The tail of a plush toy dog wags about 20 degrees each way on an upright shaft, 100,000 a year. Heights count from the underside of the gear housing, which closes round the shaft in two halves: its floor and roof have 4.65 mm holes, and their inner faces lie at 1.6 and 40.4 mm. Its left wall, 10.4 to 12 mm out from the shaft's axis, has a window 15.3 mm long and 9 mm high, centred 21 mm up. A bar 2.5 mm thick with a flared 5.5 mm eye works the shaft from the dog's left, 21 mm up and 20 mm out from the axis, and can pull with about 20 N at mid-swing before the drive slips; above the roof the tail leans back 30 degrees from a point 57 mm up and 4 mm behind the axis, and its soft core has a 4.2 mm socket from 3 to 11 mm along that line.

Shaft, crank arm and tail root can be one moulding, because the housing splits along the shaft, so that neither end has to be threaded through a hole, and the window in its left half slips over the arm as it closes. Polypropylene suits it: the motion is slow, and the part should bend in rough hands and not snap.

The shaft is 4.4 mm thick, which leaves 0.25 mm of play. Two 8 mm collars just inside floor and roof keep it from rising or dropping. Above the roof it curves on a 10 mm radius into the tail's lean, and its end is 0.2 mm thicker than the core's socket, so the core grips it.

The arm is 5.2 mm thick and 26 mm long. Fins above and below stop the bar's eye from sliding inward, and a screw in the end stops it outward. At 20 N the arm's root sees 20 × 17.8 / 13.8 = 26 MPa. If the tail were clamped solid, the shaft would twist at about 24 MPa, above its limit of about 20, so the design relies on the soft core to yield first.

The model, in FreeCAD:

```python
"""Tail staff. It stands on its own Y axis, and leans back into the root of the tail. The underside of the gear housing is at Y = 62; X points to the dog's rear, and Z to its left. The diagonal bar's eye rides on its arm, between two fins and the flange of a screw."""

import math
import FreeCAD as App
import Part
from FreeCAD import Vector

TAIL_Y = 112
TAIL_Z = 119
TAIL_LEAN = 30
WALL, DRAFT, PLAY = 1.6, 1, 0.25
PILOT_D = 1.85
SCREW_LONG = 8


def polar(origin, length, angle):
    return origin[0] + length * math.cos(math.radians(angle)), origin[1] + length * math.sin(math.radians(angle))


CRANK_X = 21.5
BAR_THICK = 2.5
BAR_X = CRANK_X - BAR_THICK - 0.2
STAFF_Y, STAFF_D, STAFF_LONG, STAFF_COLLAR_D = 108, 4.4, 11, 8
TAIL_ARM, TAIL_ARM_D, TAIL_ARM_LONG, TAIL_FIN = (STAFF_Y, 83), 5.2, 26, 4
CASE_FOOT_Z = 62
CASE_REAR_TOP_Z = 104


def boss(at, d, z0, z1):
    """A round boss or cored hole, d across at z0 and drafted toward z1."""
    high = abs(z1 - z0)
    return Part.makeCone(d / 2, d / 2 - high * math.tan(math.radians(DRAFT / 2)), high, Vector(*at, z0), Vector(0, 0, z1 - z0))


def seat(d, y0, y1):
    """A short seat around the staff, which has no draft."""
    return Part.makeCylinder(d / 2, abs(y1 - y0), Vector(0, y0, 0), Vector(0, y1 - y0, 0))


def pilot(at, mouth, floor):
    """The hole in which a screw forms its thread."""
    return boss(at, PILOT_D + 0.05, mouth, floor)


def rib(xs, ys, z0, z1):
    """A rib between two xs and two ys at z0, drafted up toward z1."""
    (x0, x1), (y0, y1), lean = sorted(xs), sorted(ys), (z1 - z0) * math.tan(math.radians(DRAFT / 2))
    # A wedge narrows along Y, so it is made lying down and then stood up
    wedge = Part.makeWedge(x0, z0, -y1, -y1 + lean, x0 + lean, x1, z1, -y0, -y0 - lean, x1 - lean)
    return wedge.rotated(Vector(0, 0, 0), Vector(1, 0, 0), 90)


def about(middle, half):
    return middle - half, middle + half


bend, reach = 10, (TAIL_Y - STAFF_Y) / math.sin(math.radians(TAIL_LEAN))
run, corner = bend * math.tan(math.radians(TAIL_LEAN / 2)), TAIL_Z - reach * math.cos(math.radians(TAIL_LEAN))
lean_from, tip = polar((0, corner), run, 90 - TAIL_LEAN), polar((0, corner), reach + STAFF_LONG, 90 - TAIL_LEAN)
up, arm = Vector(0, 1, 0), (0, TAIL_ARM[1])

# The staff: upright, bend and leaning end
upright = seat(STAFF_D, CASE_FOOT_Z - 1, corner - run)
section = Part.Face(Part.Wire(Part.makeCircle(STAFF_D / 2, Vector(0, corner - run, 0), up)))
elbow = section.revolve(Vector(bend, corner - run, 0), Vector(0, 0, -1), TAIL_LEAN)
along = Vector(*tip, 0) - Vector(*lean_from, 0)
leaning = Part.makeCylinder(STAFF_D / 2, along.Length, Vector(*lean_from, 0), along)
staff = upright.multiFuse([elbow, leaning]).removeSplitter()

collars = [seat(STAFF_COLLAR_D, y, y + way * WALL) for y, way in ((CASE_FOOT_Z + WALL + PLAY, 1), (CASE_REAR_TOP_Z - WALL - PLAY, -1))]
tail_arm = boss(arm, TAIL_ARM_D, 0, TAIL_ARM_LONG)
fins = rib(about(0, WALL / 2), about(TAIL_ARM[1], TAIL_FIN), 0, BAR_X - 2 * PLAY)
staff = staff.multiFuse(collars + [tail_arm, fins]).removeSplitter()
staff = staff.cut(pilot(arm, TAIL_ARM_LONG, TAIL_ARM_LONG - SCREW_LONG - 1))

result = staff
Part.show(result)
```
